A plate carrier leaves a light-tight chamber through a slot, and this door shuts it. Measure from the middle of the hinge line: x right, y back, z up, in mm.

- Chamber wall at y 7.5; slot 156 × 32, centred at z 24.5, framed by foam 4 wide and 3 thick that needs 25 to 40% squeeze.
- Steel strikes, 5 round, end at y 5.3, x ±91, z 41.5.
- Lugs, 6 round, reach from the wall to 3 mm hinge pins at x ±67.3. Outside each sits a torsion spring, 5.9 across, 19.7 long, its 0.9 wire leg 12 long. At 97°, each gives 117 N mm a turn × 217/360 = 70 N mm.
- The carrier, its underside at z 9.5, pushes the door 85° forward and slides over its top edge. Pressed by hand, the door goes on to 97°, where it lies on the case.
- Case opening: x ±100, z −6.25 to 51.25. The case's face is at y −5.5, leaning back on a 254 radius above z 18.5.

Wiped with ethanol; 300 a year.

The door must look like part of the case outside and press evenly on foam inside. A solid polyurethane casting, painted, gives both faces in one piece without a steel tool.

It is 196 × 54 mm, which leaves 2 mm at each side of the opening. The back lies at y 5.3, so the foam is squeezed from 3 to 2.2 mm, or 27%. Two seats, 5.1 mm across and 3 deep, hold magnets opposite the strikes, so the door is held there without a latch.

Each lug and its spring share a pocket 28 mm wide. The pin hole runs 40 mm in from the door's end, so the pin has 6 mm of resin on both sides of the pocket. A 1.1 mm hole takes the spring's leg.

The pocket is open behind and below so that the lug can stay still while the door turns. Its front wall flares toward the bottom: a straight one would come within 2.9 mm of the lug's centre line at 97°, and the lug's radius is 3 mm.

CAD program (FreeCAD, mm):

```python
"""Door."""

import math
import FreeCAD as App
import Part
from FreeCAD import Vector

DOWN = Vector(0, 0, -1)
BACK = Vector(0, 1, 0)
SIDES = (-1, 1)

HALF = 210
BULGE_Z, BULGE_R = 155, 254  # the front is upright to here, then one arc to the top
SEAM_R = 1
BAND_TOP = 187
BAND_LOW = 131
DOOR_X = 69
DOOR_W = 196
DOOR_AXIS = Vector(DOOR_X, -204.5, 136.5)
DOOR_BACK = -199.2
KNUCKLE = 6
POCKET_W = 28
POCKET_R = 3.5
PIN_D = 3
PIN_L = 40
LUG_D = 6
LUG_PLAY = 0.3
COIL_R = 2.5
COIL_PITCH = 0.95
COIL_TURNS = 19.75
COIL_LEG = 12
COIL_L, POCKET_X = COIL_PITCH * COIL_TURNS, DOOR_W / 2 - KNUCKLE - POCKET_W
COIL_X = [s * (POCKET_X + (POCKET_W + LUG_PLAY + LUG_D) / 2) - COIL_L / 2 for s in SIDES]
DOOR_PINS = [(Vector(s * DOOR_W / 2, 0, 0), Vector(s, 0, 0)) for s in SIDES]
TO_BACK = DOOR_BACK - DOOR_AXIS.y
CATCHES = [(Vector(s * 91, TO_BACK, 41.5), BACK) for s in SIDES]
CATCH_D = 5
CATCH_T = 3


def drill(shape, places, d, depth):
    """Each place is a point and the way the mouth of the hole looks."""
    for point, way in places:
        shape = shape.cut(Part.makeCylinder(d / 2, depth, point, way * -1))
    return shape


def front_y(z):
    return BULGE_R - HALF - math.sqrt(BULGE_R ** 2 - (z - BULGE_Z) ** 2)


def prism(edges, length):
    """A closed profile across x, extruded along x."""
    return Part.Face(Part.Wire(edges)).extrude(Vector(length, 0, 0))


def round_edge(shape, y, z, radius):
    """Fillet the lengthwise edge at y, z."""
    edges = [e for e in shape.Edges if (e.CenterOfMass - Vector(0, y, z)).Length < 0.01]
    return shape.makeFillet(radius, edges)


def door_casting():
    """About its hinge line."""
    y, z = DOOR_AXIS.y, DOOR_AXIS.z
    low, top = BAND_LOW + 1 - z, BAND_TOP - 1 - z
    front = -HALF - y

    def front_point(height):
        return Vector(-DOOR_W / 2, front_y(height) - y, height - z)

    bulge = front_point(BULGE_Z)
    middle = front_point((BULGE_Z + BAND_TOP - 1) / 2)
    brow = front_point(BAND_TOP - 1)
    outline = Part.makePolygon([
        brow,
        Vector(-DOOR_W / 2, TO_BACK, top),
        Vector(-DOOR_W / 2, TO_BACK, low),
        Vector(-DOOR_W / 2, front, low),
        bulge,
    ])
    door = prism(outline.Edges + [Part.Arc(bulge, middle, brow).toShape()], DOOR_W)
    door = round_edge(door, TO_BACK, low, 5)
    door = round_edge(door, front, low, 2.5)
    door = round_edge(door, brow.y, top, SEAM_R)
    for s in SIDES:  # pockets for lug and spring, flared so that the open door lies on the fascia
        x = s * (POCKET_X + POCKET_W / 2) - POCKET_W / 2
        points = [(-POCKET_R, POCKET_R), (-POCKET_R, -1.5), (-POCKET_R - 2, -7.5), (10, -7.5), (10, POCKET_R)]
        pocket = Part.makePolygon([Vector(x, *p) for p in points + points[:1]])
        door = door.cut(prism(pocket.Edges, POCKET_W))
    return drill(door, CATCHES, CATCH_D + 0.1, CATCH_T)


door = door_casting()
door = drill(door, DOOR_PINS, PIN_D + 0.05, PIN_L)
door = drill(door, [(Vector(x + COIL_L, COIL_R, POCKET_R), DOWN) for x in COIL_X], 1.1, COIL_LEG - POCKET_R + 1)

result = door
Part.show(result)
```
